Road noise must not pass from an air spring into the car's body. This part lies between the spring's plastic cover and its steel seat plate. Levels are in mm from the plate's outer face.

- Plate: a 104 mm cup of 1.5 mm sheet with a 5 mm rim. It has a 17 mm centre hole, an 8 mm hole 22 mm off axis and nine 2 mm holes; spray must not get through any of them. The 8 mm hole lies in a 20 mm emboss, raised 1.2 mm towards the cover. The 2 mm holes lie in 9 mm embosses raised 0.7 mm, evenly spaced 42 mm off axis.
- Cover: a 93 mm foot, its face at level 6, with a 34 mm opening. A groove 1 mm deep runs round it from level 8 to 11. The face's edge is rounded by 1.5 mm, and two slots run out through it: one 5 mm wide from the opening, for the lead, and one 6 mm wide under the port, from 28.5 mm off axis.
- A bracket lies above, at level 18.5.
- A 13 mm port boss crosses the edge, its axis at level 19. A 4 mm lead leaves 108° round from it, anticlockwise from above, at level 11.5. The same way round, the plate's 8 mm hole lies at 103° and one of its 2 mm holes at 95°.
- Load: 12.5 kN steady, 23 kN at full bump.
- The pad and plate must stay on the cover until the spring is fitted, without tools.
- 30,000 a year, -40 to 80 °C.

Natural rubber isolates well and stands repeated load. The foot's flat face is roughly 5,200 mm², so the pad sees about 2.4 MPa steady and 4.4 MPa at full bump. It is 4.5 mm thick there, and 3.3 mm over the largest emboss.

I compression-mould it straight onto the plate, over a bonding primer, so plate and pad are handled as one piece. A 1.5 mm skin closes the two large holes against spray, and thicker rubber closes the small ones.

A wall rises to level 18.5 round the foot. Its bore is 91.4 mm, so it stretches over the 93 mm foot, and twelve nubs 0.8 mm high drop into the groove. That holds it until the car's weight does.

The wall has a 17 mm notch for the port's boss. The lead's slot is only 3.2 mm wide, so that it grips the 4 mm sheath. Two rows of shallow segments run round the outside.

The model, in FreeCAD:

```python
"""Seat pad."""

import math
import FreeCAD as App
import Part
from FreeCAD import Vector

SHEET, PLATE_R, PLATE_H, PLATE_BEND, PLATE_HOLE = 1.5, 52, 5, 4.5, 17
MARKS, MARK_AT, MARK_TURN, MARK_R, MARK_DEEP = 9, 42, 5, 4.5, 0.7
HOLLOW_AT, HOLLOW_TURN, HOLLOW_R, HOLLOW_DEEP, HOLLOW_HOLE = 22, 13, 10, 1.2, 8
PAD_R, PAD_TOP, NOTCH_W, NOTCH_Z = 51, 18.5, 17, 8.5
SEGMENTS, SEGMENT_ROWS, SEGMENT_H, SEGMENT_PROUD, SEGMENT_GAP = 36, (8.5, 13.5), 2.8, 0.5, 3
PAD_STRETCH = 0.8
NUBS = 12
NUB_Z = 9.5
NUB_D = 3
NUB_H = 0.8
PAD_SKIN = 1.5
FOOT_R = 46.5
FOOT_Z = 6
LEAD_TURN = 18
THROAT = 3.2

ORIGIN, UP = Vector(0, 0, 0), Vector(0, 0, 1)


def polar(r, degrees):
    return Vector(r * math.cos(math.radians(degrees)), r * math.sin(math.radians(degrees)), 0)


def bar(start, end, width, level, height):
    """A bar along X that stands on a level."""
    return Part.makeBox(end - start, width, height, Vector(start, -width / 2, level))


def lines(*points):
    """Edges through XZ points."""
    return Part.makePolygon([Vector(x, 0, z) for x, z in points]).Edges


def arc(x, z, r, start, end):
    """An arc in XZ about a centre, between two angles."""
    points = []
    for degrees in (start, (start + end) / 2, end):
        p = polar(r, degrees)
        points.append(Vector(x + p.x, 0, z + p.y))
    return [Part.Arc(*points).toShape()]


def turned(edges):
    """A closed XZ outline revolved about Z."""
    return Part.Face(Part.Wire(edges)).revolve(ORIGIN, UP, 360)


def dimples():
    """Place, radius and depth of each emboss in the end plate."""
    marks = [(polar(MARK_AT, MARK_TURN + 360 / MARKS * k), MARK_R, MARK_DEEP) for k in range(MARKS)]
    return marks + [(polar(HOLLOW_AT, HOLLOW_TURN), HOLLOW_R, HOLLOW_DEEP)]


def emboss(r, deep):
    """The raised side of an emboss, filled down to the plate's outer face."""
    slope = math.atan(1 / 3)
    t = SHEET * math.tan(slope / 2)
    run, drop = t * math.cos(slope), t * math.sin(slope)
    shoulder, top = r - 3 * deep + t, SHEET + deep
    tilt = math.degrees(slope)
    return turned(
        arc(shoulder - 2 * t, top - 2 * SHEET, 2 * SHEET, 90, 90 - tilt)
        + lines((shoulder + 2 * run, top - 2 * drop), (r + t - run, SHEET + drop))
        + arc(r + 2 * t, 2 * SHEET, SHEET, -90 - tilt, -90)
        + lines(
            (r + 2 * t, SHEET),
            (r + 0.8, SHEET),
            (r + 0.8, 0),
            (0, 0),
            (0, top),
            (shoulder - 2 * t, top),
        )
    )


bore = FOOT_R - PAD_STRETCH  # drawn unstretched
rim = PLATE_R - SHEET
bend = PLATE_BEND - SHEET
pad = turned(
    arc(rim - bend, SHEET + bend, bend, -90, 0)
    + lines(
        (rim, SHEET + bend),
        (rim, PLATE_H),
        (PAD_R, PLATE_H),
        (PAD_R, PAD_TOP),
        (bore, PAD_TOP),
        (bore, FOOT_Z + 1),
    )
    + arc(bore - 1, FOOT_Z + 1, 1, 0, -90)
    + lines((bore - 1, FOOT_Z), (0, FOOT_Z), (0, SHEET), (rim - bend, SHEET))
)

gap = bar(PAD_R - 1, PAD_R + 1, SEGMENT_GAP, 0, SEGMENT_H)
gaps = [gap.rotated(ORIGIN, UP, 360 / SEGMENTS * k) for k in range(SEGMENTS)]
segments = (
    Part.makeCylinder(PAD_R + SEGMENT_PROUD, SEGMENT_H)
    .cut(Part.makeCylinder(PAD_R - 2, SEGMENT_H))
    .cut(gaps)
    .rotated(ORIGIN, UP, 180 / SEGMENTS)
)
for z in SEGMENT_ROWS:
    pad = pad.fuse(segments.translated(Vector(0, 0, z)))

nub = Part.makeSphere(NUB_D / 2).translated(Vector(bore - NUB_H + NUB_D / 2, 0, NUB_Z))
nubs = [nub.rotated(ORIGIN, UP, 180 / NUBS + 360 / NUBS * k) for k in range(NUBS)]
pad = pad.multiFuse(nubs)

notch = bar(FOOT_R - 3, PLATE_R, NOTCH_W, NOTCH_Z, PAD_TOP).rotated(ORIGIN, UP, -90)
throat = bar(FOOT_R - 3, PLATE_R, THROAT, NOTCH_Z, PAD_TOP).rotated(ORIGIN, UP, LEAD_TURN)
pad = pad.cut(notch).cut(throat)  # grips the lead

pad = pad.cut(Part.makeCylinder(PLATE_HOLE / 2, FOOT_Z - PAD_SKIN))
pad = pad.cut(
    Part.makeCylinder(HOLLOW_HOLE / 2, FOOT_Z - PAD_SKIN, polar(HOLLOW_AT, HOLLOW_TURN))
)
for place, r, deep in dimples():
    pad = pad.cut(emboss(r, deep).translated(place))

result = pad.removeSplitter()
Part.show(result)
```
